We need the end piece of a robot's forearm tube, which keeps a 45 × 68 × 12 ball bearing in place, holds a 45 × 68 × 8 shaft seal in front of it, and guides half of a rotary end stop. Measured forward from the tube's 110 mm end face, the bearing lies 4.2 mm deep in its seat, which is bored to 67.955 mm for a press fit, and the turning wrist's flat face is 13 mm ahead. Eight M4 screws come through the tube's flange from behind, at radius 50 and ±36, ±72, ±108 and ±150° from the top. A steel slider, 6.4 mm wide and 9.53 mm high, runs at radius 41, half in this piece and half in a 4.6 mm groove in the wrist. Its middle travels 115.5° each way from the bottom, its round ends are centred 15° to each side of that, and at the end the drive presses it with 1.1 kN. 2,000 a year.

Everything here is round about one axis except the slider's path and the screws, so it is turned from 6061-T6 and finished on a mill.

The ring is 12 mm thick, which leaves a 1 mm running gap to the wrist. A 4 mm spigot enters the bearing seat and stops 0.2 mm short of the bearing. It has about 0.15 mm play on diameter, so that it slips into a seat bored tight for the bearing. The tube holds the bearing, and the seal's lip follows the 0.08 mm that the ring may sit off centre. An inner lip of 62 mm bore separates bearing and seal.

The slider's groove is 7 mm wide and 4.6 mm deep, and spans 130.5° each way from the bottom. At worst the slider engages 3.9 mm, so 1,100 N / (6.4 × 3.9) = 44 MPa on the groove's end, well within the alloy. The groove leaves 3.5 mm of wall to the seal seat and as much to the screws.

The M4 threads go right through, and a small notch marks the joint's zero.

CAD program (build123d, mm):

```python
"""Nose ring. z = 0 is the tube's end face; z runs forward, and the top is at +y."""

import math
from collections import namedtuple
from build123d import *

ELBOW_RISE = 40
FOREARM_AXIS = (0, ELBOW_RISE)
RANGES = ((-180, 180), (-95, 155), (-210, 69), (-230, 230), (-130, 130), (-400, 400))
LEAD_IN = 0.5
PITCH = {3: 0.5, 4: 0.7, 5: 0.8, 6: 1, 8: 1.25, 10: 1.5, 12: 1.75, 27: 2}
CLEAR = {3: 3.4, 4: 4.5, 5: 5.5, 6: 6.6, 8: 9, 10: 11, 12: 13.5}
CAP_HEAD = {3: (5.5, 2.5), 4: (7, 3), 5: (8.5, 4), 6: (10, 5), 8: (13, 6), 10: (16, 8), 12: (18, 10)}  # ISO 4762: head, key
WASHER = {4: (4.3, 9, 0.8), 5: (5.3, 10, 1), 8: (8.4, 16, 1.6), 10: (10.5, 20, 2)}  # ISO 7089, 300 HV
SYNC_W = 4  # a pair of notches lines up at the zero of each axis
BEARING_2 = (120, 150, 16)
BEARING_3 = (80, 100, 10)
BEARING_4 = (45, 68, 12)
SEAL_W = {BEARING_2: 12, BEARING_3: 10, BEARING_4: 8}  # DIN 3760
STOP_MARGIN = 1  # degrees from the end of a range to the first touch
SLIDER_4_R = 41
SLIDER_4_HALF = 15
GROOVE_4_W = 7
GROOVE_4_DEPTH = 4.6
EXTENSION_END = 360
FLARE_R = 55
FRONT_FLANGE_T = 5
NOSE_RING = 12


def level(axis, at):
    return {"X": Plane.YZ.offset(at), "Y": Plane.XZ.offset(-at), "Z": Plane.XY.offset(at)}[axis[-1]]


def spot(axis, at, point=(0, 0)):
    return level(axis, at).from_local_coords(tuple(point[:2]))


def sign(way):
    return -1 if way[0] == "-" else 1


def heading(way):
    return Vector(*(sign(way) * (way[-1] == axis) for axis in "XYZ"))


def seat(way, at, point=(0, 0), x=None):
    """The place of a part whose own z points along way."""
    return Plane(spot(way, at, point), x_dir=x or ((0, 1, 0) if way[-1] == "X" else (1, 0, 0)), z_dir=heading(way)).location


def leaning(centre, radius, angle):
    """The point at an angle from upright (the second coordinate), positive towards the first."""
    return centre[0] + radius * math.sin(math.radians(angle)), centre[1] + radius * math.cos(math.radians(angle))


def laid(points, origin, angle):
    """Points or circles moved to an origin, with their u along a leaning angle."""
    du, dv = leaning((0, 0), 1, angle)
    return [(origin[0] + u * du - v * dv, origin[1] + u * dv + v * du, *r) for u, v, *r in points]


def arcs(circles, inset=0):
    """Start, middle and end of the band's arc on each circle."""
    leave = [math.atan2(b[1] - a[1], b[0] - a[0]) - math.acos((a[2] - b[2]) / math.dist(a[:2], b[:2])) for a, b in zip(circles, circles[1:] + circles[:1])]
    spans = [(leave[k - 1], (leave[k] - leave[k - 1]) % math.tau) for k in range(len(circles))]
    return [[(u + (r - inset) * math.cos(t + f * span), v + (r - inset) * math.sin(t + f * span)) for f in (0, 0.5, 1)] for (u, v, r), (t, span) in zip(circles, spans)]


def outline(circles, inset=0):
    with BuildSketch() as sketch:
        if len(circles) == 1:
            with Locations(circles[0][:2]):
                Circle(circles[0][2] - inset)
        else:
            bends = arcs(circles, inset)
            with BuildLine():
                for bend, following in zip(bends, bends[1:] + bends[:1]):
                    ThreePointArc(*bend)
                    Line(bend[2], following[0])
            make_face()
    return sketch.sketch


def polygon(corners):
    with BuildSketch() as sketch:
        with BuildLine():
            Polyline(*[c[:2] for c in corners], close=True)
        make_face()
        for corner in corners:
            if len(corner) > 2:
                fillet(sketch.vertices().sort_by_distance((*corner[:2], 0))[0], corner[2])
    return sketch.sketch


def arc_slot(radius, width, middle, half):
    with BuildSketch() as sketch:
        with BuildLine(mode=Mode.PRIVATE) as line:
            CenterArc((0, 0), radius, 90 - middle - half, 2 * half)
        SlotArc(line.edge(), width)
    return sketch.sketch


def pad(axis, shape, start, end, inset=0, mode=Mode.ADD):
    sketch = shape if isinstance(shape, Sketch) else outline(shape, inset)
    extrude(level(axis, start) * sketch, end - start, dir=heading(axis[-1]), mode=mode)


def turned(axis, profile, centre=(0, 0), mode=Mode.ADD):
    place = Plane(seat(axis[-1], 0, centre))
    section = Plane(place.origin, x_dir=place.x_dir, z_dir=-place.y_dir)
    revolve(section * polygon(profile), Axis(place.origin, place.z_dir), mode=mode)


class Pocket(namedtuple("Pocket", "way top floor circles name")):
    def solids(self):
        with BuildPart() as cut:
            pad(self.way, self.circles, self.floor, self.top)
        return [cut.part]


class Groove(namedtuple("Groove", "way top floor radius width middle half name centre", defaults=((0, 0),))):
    """A slot along an arc, half degrees each way from the leaning angle middle."""

    def solids(self):
        with BuildPart() as cut:
            pad(self.way, arc_slot(self.radius, self.width, self.middle, self.half), self.floor, self.top)
        return [cut.part]


class Holes(namedtuple("Holes", "way top floor d points kind name")):
    """kind: drill, tap, ream, or flat for a counterbore."""

    @property
    def drill(self):
        return {"tap": round(self.d - PITCH.get(self.d, 0) + 0.01, 1), "ream": round(self.d - 0.2, 1)}.get(self.kind, self.d)

    @property
    def drilled(self):
        return abs(self.top - self.floor) + {"tap": 2 * PITCH.get(self.d, 0), "ream": 1}.get(self.kind, 0)

    def solids(self):
        depth, r = abs(self.top - self.floor), self.drill / 2
        pilot = [(r, -self.drilled), (r, -depth)] if self.drill != self.d else []
        with BuildPart() as cut:
            turned("Z", [(0, -self.drilled - 0.6 * r * (self.kind != "flat")), *pilot, (self.d / 2, -depth), (self.d / 2, 0), (0, 0)])
        return [seat(self.way, self.top, point) * cut.part for point in self.points]


class Fix(namedtuple("Fix", "way seat face m length points")):
    """A set of cap screws: the heads bear at seat, and the thread begins at face."""

    def clear(self, name, floor=None):
        return Holes(self.way, self.seat, (self.face if floor is None else floor) - sign(self.way) * 0.5, CLEAR[self.m], self.points, "drill", name)

    def clear_from_behind(self, name):
        return Holes("+-"[self.way[0] == "+"] + self.way[1], self.face, self.seat + sign(self.way) * 0.5, CLEAR[self.m], self.points, "drill", name)

    def sunk(self, name, top):
        return Holes(self.way, top, self.seat, CAP_HEAD[self.m][0] + 1, self.points, "flat", name)

    def tapped(self, name, floor=None):
        tip = self.seat - sign(self.way) * (self.length + 2 * PITCH[self.m])
        return Holes(self.way, self.face, tip if floor is None else floor - sign(self.way) * 2.5 * PITCH[self.m], self.m, self.points, "tap", name)

    def places(self):
        return [seat(self.way, self.seat, point) for point in self.points]

    def on_washers(self):
        return self._replace(seat=self.seat + sign(self.way) * WASHER[self.m][2])


def sync_notch(way, top, floor, centre, radius, angle, length=5):
    return Pocket(way, top, floor, laid([(radius + SYNC_W / 2 + out, 0, SYNC_W / 2) for out in (0, length)], centre, angle), "zero notch")


def machine(cuts):
    add([solid for cut in cuts for solid in cut.solids()], mode=Mode.SUBTRACT)


COLLAR_ANGLES = (36, 72, 108, 150, -36, -72, -108, -150)  # uneven, so that the ring goes on one way only
COLLAR_RING = [leaning(FOREARM_AXIS, 50, a) for a in COLLAR_ANGLES]  # the tube's rear flange has the same: before this ring is on, a long key reaches the screws there through the front holes
SPIGOT_H = 4
FLOAT = 0.2
NOSE_FIX = Fix("-X", EXTENSION_END - FRONT_FLANGE_T, EXTENSION_END, 4, 12, COLLAR_RING)
SLIDER_4_TRAVEL = (RANGES[3][1] + STOP_MARGIN) / 2  # in the nose ring's groove, and again in the wrist's
NOSE_R, SEAL_4_Z = BEARING_4[1] / 2, NOSE_RING - SEAL_W[BEARING_4]
NOSE = [(NOSE_R - 3, -SPIGOT_H), (NOSE_R - FLOAT / 2 - LEAD_IN, -SPIGOT_H), (NOSE_R - FLOAT / 2, LEAD_IN - SPIGOT_H), (NOSE_R - FLOAT / 2, 0), (FLARE_R, 0), (FLARE_R, NOSE_RING - 1), (FLARE_R - 1, NOSE_RING),
        (NOSE_R + LEAD_IN, NOSE_RING), (NOSE_R, NOSE_RING - LEAD_IN), (NOSE_R, SEAL_4_Z), (NOSE_R - 3, SEAL_4_Z)]
NOSE_CUTS = [Holes("-Z", 0, NOSE_RING + 1.5, NOSE_FIX.m, [(y, z - ELBOW_RISE) for y, z in NOSE_FIX.points], "tap", "threads"), sync_notch("+Z", NOSE_RING, NOSE_RING - 4, (0, 0), FLARE_R - 1.5, 0),
             Groove("+Z", NOSE_RING, NOSE_RING - GROOVE_4_DEPTH, SLIDER_4_R, GROOVE_4_W, 180, SLIDER_4_TRAVEL + SLIDER_4_HALF, "way of the slider")]

with BuildPart() as nose:
    turned("Z", NOSE)
    machine(NOSE_CUTS)

result = nose.part
```
